- Soft cover over a powered hip joint, to keep clothes and fingers off it. It comes off by hand for service.
- Datum: hip axis at the leg's middle plane.
- Drive: round body of 60 mm radius, stops to 63 mm; below it a tail 106 mm wide. Flat outer face 32 mm outboard.
- Hook-and-loop patch on that face, 60 x 40 mm and 2.5 mm thick, centred 60 mm below the axis.
- Outside the stops' radius, a turning bracket begins 24 mm inboard and must not be touched.
- The stops stand 15 to 23.5 mm inboard. Above the axis the bracket's dog, which reaches the same radius, runs between them, and shuts on them in front and behind.
- A fabric skirt, 129 mm fore and aft, is sewn in at the bottom; its top edge is 131 mm below the axis.
- Door width: nothing past 42 mm outboard.
- Fits left or right. Four a year, so any tooling must be cheap.

A cover that people brush against and peel off should be soft but keep its shape, so I form padded fabric, 2.5 mm thick, over a simple former and draw it off sideways, along the hip axis.

The outer face lies 37 mm outboard. Less its own thickness that is 34.5 mm, exactly on the patch. A plain rim that ended 14 mm inboard would leave 10 mm to the turning bracket, but it wouldn't keep fingers off: the stops begin 1 mm beyond it, and a fingertip or a fold of cloth could get in where the dog shuts on them. So the rim runs on to 21 mm inboard and, from the axis up, carries a lip of stiff plastic sheet, 1 mm thick, turned in to 65 mm radius and sewn on after forming; that leaves 3 mm to the bracket and 2 mm to the stops and the dog. A patch pressed on by hand can't hold 2 mm, so a strip of firm foam is glued in behind the lip, from 14 mm inboard to 6 mm outboard, to rest on the drive's round body and keep the lip off the dog. It also stops a finger from reaching up behind the lip.

Above the patch the face stands 2.5 mm off the drive. A push on the crown could close that gap at the top of the drive, 100 mm above the patch's upper edge, and so tip the rim at the crown, 126 mm above that edge, inboard by 2.5 x 126 / 100 = 3.2 mm, onto the bracket. A pad of the same firm foam, 60 x 20 mm and 2.5 mm thick, is therefore glued inside the face, centred 40 mm above the axis, and fills the gap.

Below the axis a soft flap is sewn to the front of the rim. I ask its designer to begin it 21 mm inboard instead of 14, with its straight part 7 mm shorter, so that its free edge stays where it is.

Seen from the side it is 164 mm wide at the axis, with a round crown 86 mm above it. Downward it narrows to 134 mm at its open end, 135 mm below the axis, where the inside measures 129 mm and the skirt slips in with 4 mm of overlap. The outer edge is rounded at 15 mm, so it doesn't catch on door frames, and a shallow seam line follows it.

Front and rear are alike, so one former makes the covers for both hips.

CAD program (FreeCAD, mm):

```python
"""Hip cover."""

import math
import FreeCAD as App
import Part
from FreeCAD import Vector

ACTUATOR_W = 64
COVER_T = 2.5
HIP_COVER_R, HIP_COVER_TOP, HIP_COVER_END, HIP_COVER_END_HALF, HIP_COVER_CROWN, HIP_COVER_RIM, HIP_COVER_EDGE = 82, 86, -135, 67, 68, -21, 15
HIP_COVER_LIP = 65, 1  # stiff plastic sheet, sewn on: inner radius, thickness
HIP_COVER_FOAM = 60, -14, 6  # firm foam, glued in, on the drive's round body: inner radius, from, to
HIP_COVER_PAD = 60, 20, 40  # firm foam, glued in, on the drive's outer face: width, height, its middle above the axis
COVER_X = ACTUATOR_W / 2 + 2 * COVER_T
SEAM_W = 0.4
SEAM_DEPTH = 0.2


def outline(points):
    """A face in the YZ plane through (y, z) or (y, z, corner radius)."""
    corners = []
    for i, (y, z, *r) in enumerate(points):
        p = Vector(0, y, z)
        if not r:
            corners.append((p,))
            continue
        before = (Vector(0, *points[i - 1][:2]) - p).normalize()
        after = (Vector(0, *points[(i + 1) % len(points)][:2]) - p).normalize()
        half = before.getAngle(after) / 2
        middle = (before + after).normalize()
        length = r[0] / math.tan(half)
        corners.append((p + before * length, p + middle * (r[0] / math.sin(half) - r[0]), p + after * length))
    edges = []
    for corner, following in zip(corners, corners[1:] + corners[:1]):
        if len(corner) == 3:
            edges.append(Part.Arc(*corner).toShape())
        edges.append(Part.LineSegment(corner[-1], following[0]).toShape())
    return Part.Face(Part.Wire(edges))


def lay(face, start, end):
    """Extrudes a face drawn in y, z between two levels of x."""
    return face.translated(Vector(start, 0, 0)).extrude(Vector(end - start, 0, 0))


HIP_COVER_TAPER = math.degrees(math.atan2(HIP_COVER_R - HIP_COVER_END_HALF, -HIP_COVER_END))


def hip_cover_side(inset, past):
    lean = math.radians(HIP_COVER_TAPER)
    side = [(HIP_COVER_END_HALF - inset / math.cos(lean) - past * math.tan(lean), HIP_COVER_END - past), (HIP_COVER_R - inset, 0, 100 - inset), (HIP_COVER_R - inset, HIP_COVER_TOP - inset, HIP_COVER_CROWN - inset)]
    return outline(side + [(-p[0], *p[1:]) for p in side[::-1]])


def hip_cover_body(inset, past=0):
    body = lay(hip_cover_side(inset, past), HIP_COVER_RIM - past, COVER_X - inset)
    edges = [e for e in body.Edges if e.CenterOfMass.x > COVER_X - inset - 0.01 and e.CenterOfMass.z > HIP_COVER_END + 1]
    return body.makeFillet(HIP_COVER_EDGE - inset, edges)


def hip_cover_arch(r, start, end):
    """Above the axis, from the middle of the wall's thickness in to that radius."""
    arch = lay(hip_cover_side(COVER_T / 2, 0), start, end)
    arch = arch.cut(Part.makeCylinder(r, end - start + 2, Vector(start - 1, 0, 0), Vector(1, 0, 0)))
    return arch.cut(Part.makeBox(end - start + 2, 2 * HIP_COVER_R, -2 * HIP_COVER_END, Vector(start - 1, -HIP_COVER_R, 2 * HIP_COVER_END)))


cover = hip_cover_body(0).cut(hip_cover_body(COVER_T, 10))
lip_r, lip_t = HIP_COVER_LIP
cover = cover.fuse(hip_cover_arch(lip_r, HIP_COVER_RIM, HIP_COVER_RIM + lip_t)).removeSplitter()  # keeps fingers off the stops and the dog
foam_r, foam_start, foam_end = HIP_COVER_FOAM
cover = cover.fuse(hip_cover_arch(foam_r, foam_start, foam_end)).removeSplitter()  # keeps the lip off the dog
width, height, middle = HIP_COVER_PAD
pad = Part.makeBox(COVER_X - COVER_T / 2 - ACTUATOR_W / 2, width, height, Vector(ACTUATOR_W / 2, -width / 2, middle - height / 2))
cover = cover.fuse(pad).removeSplitter()  # keeps the rim off the bracket
seam = lay(hip_cover_side(HIP_COVER_EDGE + 1, 5), COVER_X - SEAM_DEPTH, COVER_X)
seam = seam.cut(lay(hip_cover_side(HIP_COVER_EDGE + 1 + SEAM_W, 10), COVER_X - SEAM_DEPTH - 1, COVER_X + 1))
cover = cover.cut(seam).removeSplitter()

result = cover
Part.show(result)
```
